A hot-air engine's flywheel has a heavy rim on a light disc; this is the disc.

Datum: its front face and centre. Angles run anticlockwise, seen from the front.

- Hub: a 4.94 mm spigot and a 20.5 mm flange on the front face. Three countersunk M2 x 4 screws (ISO 7046) go in from behind at 6.6 mm radius, and the hub's thread is 2.65 mm deep. The wheel must fit one way only.
- Rim: bored 77 mm H8, with a front shoulder of 73 mm bore. It weighs 25 g and is held by its fit alone.
- Behind, a column stands 2.78 mm from the datum.
- The disc must be 8 to 9.5 g mm lighter towards 115°, to balance the crankpins. Nothing of this may show from the front.
- A finger pushes the rim with 0.3 N, also sideways.
- Up to 350 rpm.
- 1,000 a year, seen from close by.

Aluminium sheet keeps the middle light. The disc is laser cut, then milled where it must fit, tumbled and polished.

At 2.28 mm thick it clears the column by 0.5 mm. Five curved spokes, 2 mm wide, join the boss and the outer ring with 3 mm fillets. If one spoke took the whole sideways push, 0.3 N x 30 mm on a 2 x 2.28 mm section would give about 5 MPa.

The rim's seat is 77.09 mm js8, at least 0.02 mm tight in the H8 bore.

Balance comes from metal taken away at 115°. A step 1 mm deep, milled in the back of the outer ring over 48°, removes about 8 g mm, and a 5 mm hole behind the hub's flange another 0.8. So the disc must not be turned round on the hub: the screws sit at 50°, 180° and 295°, which match in one position only. Their heads lie 0.3 mm below the back.

The model, in CadQuery:

```python
"""Spoke disc. z = 0 is its back and +z points to the front, so the brief's datum lies at z = 2.28."""

from math import cos, radians, sin
import cadquery as cq

M2 = 2
M3 = 3
CLEAR, SINK = {M2: 2.4, M3: 3.4}, {M2: 4.4, M3: 6.3}  # seats for ISO 7046 heads
SUNK = 0.3  # M2 countersunk heads lie this far below their face
M2_SEAT = SINK[M2] + 2 * SUNK
RIM_BORE = 73
RIM_SEAT = 77
RIM_TIGHT = 0.09
SPOKES, SPOKE_W, SPOKE_FILLET, DISC_BOSS, DISC_T = 5, 2, 3, 21.5, 2.28
SPOKE_LINE = [(9, 99), (23, 77), (37.5, 58)]  # radius, angle
SPIGOT_D = 5
BALANCE_D, BALANCE_R, BALANCE_ANGLE = 5, 6.6, 115  # a hole behind the hub, on the crankpins' side
TRIM_W, TRIM_H, TRIM_ARC = 6.35, 1, 48  # a step behind the rim; hole and step balance the 9 g mm that hang on the crankpins
WHEEL_SCREW_R, WHEEL_SCREW_ANGLES = 6.6, [BALANCE_ANGLE + a for a in (-65, 65, 180)]  # fit one way only


def polar(r, angle):
    return r * cos(radians(angle)), r * sin(radians(angle))


WHEEL_SCREW_AT = [polar(WHEEL_SCREW_R, a) for a in WHEEL_SCREW_ANGLES]


def arc_slot(start, middle, end, width, height):
    return (
        cq.Workplane("XY")
        .moveTo(*start)
        .threePointArc(middle, end)
        .offset2D(width / 2)
        .extrude(height)
    )


def spoke_windows():
    spoke = arc_slot(*[polar(*p) for p in SPOKE_LINE], SPOKE_W, DISC_T).val()
    spokes = (
        cq.Workplane("XY")
        .polarArray(0, 0, 360, SPOKES)
        .eachpoint(lambda loc: spoke.moved(loc))
    )
    return (
        cq.Workplane("XY")
        .circle(RIM_BORE / 2)
        .circle(DISC_BOSS / 2)
        .extrude(DISC_T)
        .cut(spokes)
        .edges("|Z")
        .filter(lambda e: abs(e.Center().y) > 1e-6)
        .fillet(SPOKE_FILLET)
    )


trim = arc_slot(
    *[polar(RIM_SEAT / 2, BALANCE_ANGLE + a) for a in (-TRIM_ARC / 2, 0, TRIM_ARC / 2)],
    TRIM_W,
    TRIM_H,
)

disc = (
    cq.Workplane("XY")
    .circle((RIM_SEAT + RIM_TIGHT) / 2)
    .extrude(DISC_T)
    .cut(spoke_windows())
    .pushPoints([(0, 0)])
    .circle(SPIGOT_D / 2)
    .cutThruAll()
    .pushPoints([polar(BALANCE_R, BALANCE_ANGLE)])
    .circle(BALANCE_D / 2)
    .cutThruAll()
    .cut(trim)
)

# seen from behind, y points the other way
disc = (
    disc.faces("<Z")
    .workplane(origin=(0, 0, 0))
    .pushPoints([(x, -y) for x, y in WHEEL_SCREW_AT])
    .cskHole(CLEAR[M2], M2_SEAT, 90)
)

result = disc
```
